Cords in a crowded rack get bent right behind the plug, and this part has to ease that bend for a 6.4 mm cable that should not go below 26 mm radius, in any direction. It butts on a clamp of 11.68 x 8 mm; from that face two hooks, 4.6 mm high, reach 4.5 mm back, with inner faces 7 mm and outer faces 9.2 mm apart, and barbs standing out a further 0.6 mm a side from 2.5 mm back. Neighbouring plugs sit at 14 mm pitch, and 21.5 mm of length is free behind the clamp. It is pushed on by hand, works from -10 to 60 °C, and 4,000,000 are needed yearly.

A plain bell for a 90° bend at 26 mm radius would be 26 mm long, and only 21.5 mm is free. A slotted sleeve 14.5 mm long bends with the cable instead. Two pairs of 0.7 mm slots cut in from the sides and one pair from above and below let it flex both ways, until they close and it stiffens. At 1.4 mm wide, the closed side slots would still allow about 23 mm, 3 mm short of the 26 mm needed. The single pair above and below would be worse: it closes only 4 mm from the middle, which over the 5.8 mm of sleeve that each slot serves would allow about 17 mm. Side slots of 1.2 mm and a pair of 0.8 mm above and below would close at about 27 and 29 mm, but a slanting bend closes both kinds together, and would still reach 1 / √(1/27² + 1/29²), about 20 mm. At 0.7 mm the side slots, 5.65 mm from the middle at their outer ends, close at 5.8 x 5.65 / 0.7, about 47 mm, and the pair above and below at 5.8 x 4 / 0.7, about 33 mm. Together they stop a slanting bend at 1 / √(1/47² + 1/33²), about 27 mm. The sleeve then turns only 14° sideways, and 10° up or down, all of that in one place. The rest of a sharper turn falls on the free cable behind it, so the final radius needs a test, sideways, up and down and aslant.

TPU is soft enough to flex and to stretch over the barbs, which are about 1 mm wider than the socket. They then spring into two side pockets. The outside starts at the clamp's 11.68 mm and narrows to 10.6 mm, clear of the next plug.

The 6.5 mm bore has a funnel for threading the cable. Injection moulded with the parting along the middle, the slots and pockets open sideways without extra slides.

The part in OpenSCAD (millimetres):

```openscad
/*
Boot.

x runs back along the cable from the plug's front face, so the face of the clamp
(here the collar) that the boot butts on is at x = 28.5. y is across the plug, z up.
*/

$fn = 96;

DRAFT = 0.5;
PLAY = 0.05;
WIDTH = 11.68;
REAR_H = 8;
TOP = REAR_H / 2;
LEAD_IN = 0.25;
BORE_D = 6.5;
HOOK_X = [31, 33];
HOOK_H = 4.6;
HOOK_OUT = 4.6;
BOOT_X = [28.5, 43];
BOOT_REAR_W = 10.6;
BOOT_R = 0.6;
// the slots are so narrow that they close before a bend, even a slanting one, gets below 26 mm radius
SLOT_W = 0.7;
SLOT_X = 34.9;
SLOT_PITCH = 2.9;
SPINE_W = 4.4;
CHEEK_H = 4.4;
EPS = 0.01;

// How far a drafted face moves out over a length.
function spread(length) = length * tan(DRAFT);

// A slot that is long in y, measured over its round ends.
module slot(length, width) {
    hull()
        for (way = [1, -1])
            translate([0, way * (length - width) / 2])
                circle(d = width);
}

// The room in the boot: the cable's bore and a socket for the collar's hooks.
module boot_core() {
    bore_l = BOOT_X[1] - BOOT_X[0] + EPS;
    socket_l = HOOK_X[1] + PLAY - BOOT_X[0] + EPS;
    socket_w = 2 * (HOOK_OUT + PLAY);
    socket_h = HOOK_H + 2 * PLAY;

    translate([BOOT_X[0] - EPS, 0, 0])
        rotate([0, 90, 0])
            cylinder(h = bore_l, r1 = BORE_D / 2 + spread(bore_l), r2 = BORE_D / 2);

    // drawn from its inner end, it widens toward the front
    translate([HOOK_X[1] + PLAY, 0, 0])
        rotate([90, 0, -90])
            linear_extrude(
                socket_l,
                scale = [
                    1 + 2 * spread(socket_l) / socket_w,
                    1 + 2 * spread(socket_l) / socket_h
                ]
            )
                square([socket_w, socket_h], center = true);
}

// A slice across the boot, with drafted top and bottom and round corners.
module section(width, length) {
    side_z = TOP - spread(width / 2);
    rotate([90, 0, 90])
        linear_extrude(length)
            offset(r = BOOT_R)
                offset(delta = -BOOT_R)
                    polygon([
                        [width / 2, -side_z], [width / 2, side_z], [0, TOP],
                        [-width / 2, side_z], [-width / 2, -side_z], [0, -TOP]
                    ]);
}

module body() {
    y = WIDTH / 2 + EPS;
    intersection() {
        hull() {
            translate([BOOT_X[0] - EPS, 0, 0])
                section(WIDTH, SLOT_X - BOOT_X[0] + EPS);
            translate([BOOT_X[1], 0, 0])
                section(BOOT_REAR_W, EPS);
        }
        // the front and rear faces are drafted too
        linear_extrude(REAR_H + 2 * EPS, center = true)
            polygon([
                [BOOT_X[0], 0], [BOOT_X[0] + spread(y), -y],
                [BOOT_X[1] - spread(y), -y], [BOOT_X[1], 0],
                [BOOT_X[1] - spread(y), y], [BOOT_X[0] + spread(y), y]
            ]);
    }
}

// a lead-in that opens from the bore toward the rear
module funnel() {
    translate([BOOT_X[1] - 2 * LEAD_IN, 0, 0])
        rotate([0, 90, 0])
            cylinder(
                h = 2 * LEAD_IN + EPS,
                r1 = BORE_D / 2,
                r2 = BORE_D / 2 + LEAD_IN + EPS / 2
            );
}

// two pairs of slots from the sides
module side_slots() {
    for (k = [0, 2], way = [1, -1])
        translate([SLOT_X + k * SLOT_PITCH, way * (SPINE_W + WIDTH) / 2, 0])
            linear_extrude(2 * (TOP + EPS), center = true)
                slot(WIDTH, SLOT_W);
}

// between them, a pair from above and below
module cheek_slots() {
    flare = 2 * spread(WIDTH / 2);
    for (side = [0, 1], level = [0, 1])
        mirror([0, side, 0])
            mirror([0, 0, level])
                translate([SLOT_X + SLOT_PITCH, 0, (CHEEK_H + REAR_H) / 2])
                    rotate([90, 0, 0])
                        hull() {
                            linear_extrude(EPS, center = true)
                                slot(REAR_H, SLOT_W);
                            translate([0, 0, WIDTH / 2])
                                linear_extrude(EPS, center = true)
                                    slot(REAR_H + flare, SLOT_W + flare);
                        }
}

// pockets for the hooks
module pockets() {
    translate([(HOOK_X[0] + HOOK_X[1]) / 2, 0, 0])
        cube(
            [HOOK_X[1] - HOOK_X[0] + 2 * PLAY, WIDTH + 2 * EPS, HOOK_H + 2 * PLAY],
            center = true
        );
}

module boot() {
    difference() {
        body();
        boot_core();
        funnel();
        side_slots();
        cheek_slots();
        pockets();
    }
}

boot();
```
